- Joins a brace to a leg in a cargo drone's landing gear, so that two legs stay parallel.
- The leg is a 30 mm aluminium tube that runs straight through.
- The brace is a 28 mm tube with a 1.2 mm wall and 122 mm long. It meets the leg squarely, with the axes crossing. The two legs stand 156 mm apart, with one of these parts at each end of the brace.
- The height on the leg is set on the assembly table and must then stay put.
- Hard landing: up to 640 N along the brace.
- Mud, drizzle and sun.
- 480 a year.

One joint must slide before it holds, and the other never moves again. So the leg gets a slit sleeve, 44 mm long with a 3.5 mm wall, closed by an M4 screw through two ears. The brace is bonded into a socket.

The brace's end stands 17 mm from the leg's axis, against a shoulder. The socket reaches out to 52 mm, which gives 35 mm of glue length. Over the 28 mm tube that is about 3,080 mm², so 640 N loads the bond with only 0.2 MPa. At the shoulder the seat is 0.25 mm wider than the tube, for the glue. Its draft opens that to 0.98 mm at the mouth, about 0.5 mm a side, so the glue must be a thick epoxy that fills such a gap.

At 480 a year a simple mould pays, and glass-filled nylon is stiff enough to clamp. The sleeve's outside, the socket and the slit have 0.6° of draft. A drafted sleeve would touch the leg only at its middle, so the leg's hole is bored parallel to 30 mm after moulding.

The model, in build123d:

```python
"""Side tee."""

import math
from build123d import *

CLEAR = {2.5: 2.9, 3: 3.4, 4: 4.5, 5: 5.5, 6: 6.6}  # clearance holes
TUBE_GLUE = 0.25
LEG_D = 30
LEG_WALL = 1.5
BRACE_D = 28
LEG_LEAN = 20
TEE_L, TEE_WALL, TEE_REACH, TEE_SEAT, CROSS_SEAT = 44, 3.5, 52, 17, 22
TEE_DRAFT = 0.6
PINCH_R = 23.5
PINCH_W = 13
SLIT = 1.5
UP = (Align.CENTER, Align.CENTER, Align.MIN)


def turned(outline, axis=Axis.Z):
    """A solid of revolution from its half section: (radius, place along the axis)."""
    with BuildPart() as solid:
        with BuildSketch(Plane.XZ):
            Polygon(*(outline if axis == Axis.Z else [(x, r) for r, x in outline]), align=None)
        revolve(axis=axis)
    return solid.part


TEE_SLOPE = math.tan(math.radians(TEE_DRAFT))
TEES = {"Skid tee": (LEG_D, 0, TEE_SEAT, 90), "Side tee": (BRACE_D, 0, TEE_SEAT, 0), "Cross tee": (BRACE_D, LEG_LEAN, CROSS_SEAT, 0)}  # branch, its rise, its seat, the slit's angle


def tee_bore(stock=0):
    """It grips, so it is bored parallel. With stock, as it is moulded: drafted from its middle."""
    r, end = LEG_D / 2, TEE_L / 2
    under = stock and stock - end * TEE_SLOPE
    half = [(r - under, end - 0.6 - 0.75 * under), (r + 0.8, end), (r + 0.8, TEE_L), (0, TEE_L)]
    return turned([*[(x, -z) for x, z in half[::-1]], (r - stock, 0), *half])


def tee_socket(branch_d, seat):
    """Along z: a passage, a shoulder for the tube, and its bonded seat."""
    r, passage = (branch_d + TUBE_GLUE) / 2, branch_d / 2 - LEG_WALL
    return turned([(0, 0), (passage - seat * TEE_SLOPE, 0), (passage, seat), (r, seat), (r + (TEE_REACH - seat) * TEE_SLOPE, TEE_REACH - 0.5), (r + 0.9, TEE_REACH), (0, TEE_REACH)])


def pinch_hole():
    return turned([(0, 0), (CLEAR[4] / 2, 0), (CLEAR[4] / 2 + PINCH_W * TEE_SLOPE, PINCH_W), (0, PINCH_W)])


def tee(branch_d, rise, seat, slit_angle, stock=0):
    """A slit sleeve along z, with a socket toward -x that rises by that angle."""
    r, end = LEG_D / 2 + TEE_WALL, TEE_L / 2
    branch, pinch = Rot(0, rise - 90, 0), Rot(0, 0, slit_angle) * Pos(PINCH_R, 0)
    with BuildPart() as fitting:
        add(turned([(0, -end), (r - end * TEE_SLOPE, -end), (r, 0), (r - end * TEE_SLOPE, end), (0, end)]))
        with Locations(branch):
            Cylinder(branch_d / 2 + TEE_WALL - 0.5, TEE_REACH, align=UP)
        with BuildSketch(Plane(pinch * Pos(-2, 0))):
            Rectangle(15, PINCH_W)
        extrude(amount=7, both=True, taper=TEE_DRAFT)
        add(branch * tee_socket(branch_d, seat), mode=Mode.SUBTRACT)
        add(tee_bore(stock), mode=Mode.SUBTRACT)
        with BuildSketch(Plane(pinch)):
            Rectangle(24, SLIT)
        extrude(amount=end, both=True, taper=-TEE_DRAFT, mode=Mode.SUBTRACT)
        add(pinch * Pos(0, -PINCH_W / 2) * Rot(-90, 0, 0) * pinch_hole(), mode=Mode.SUBTRACT)
    return fitting.part


result = tee(*TEES['Side tee'])
```
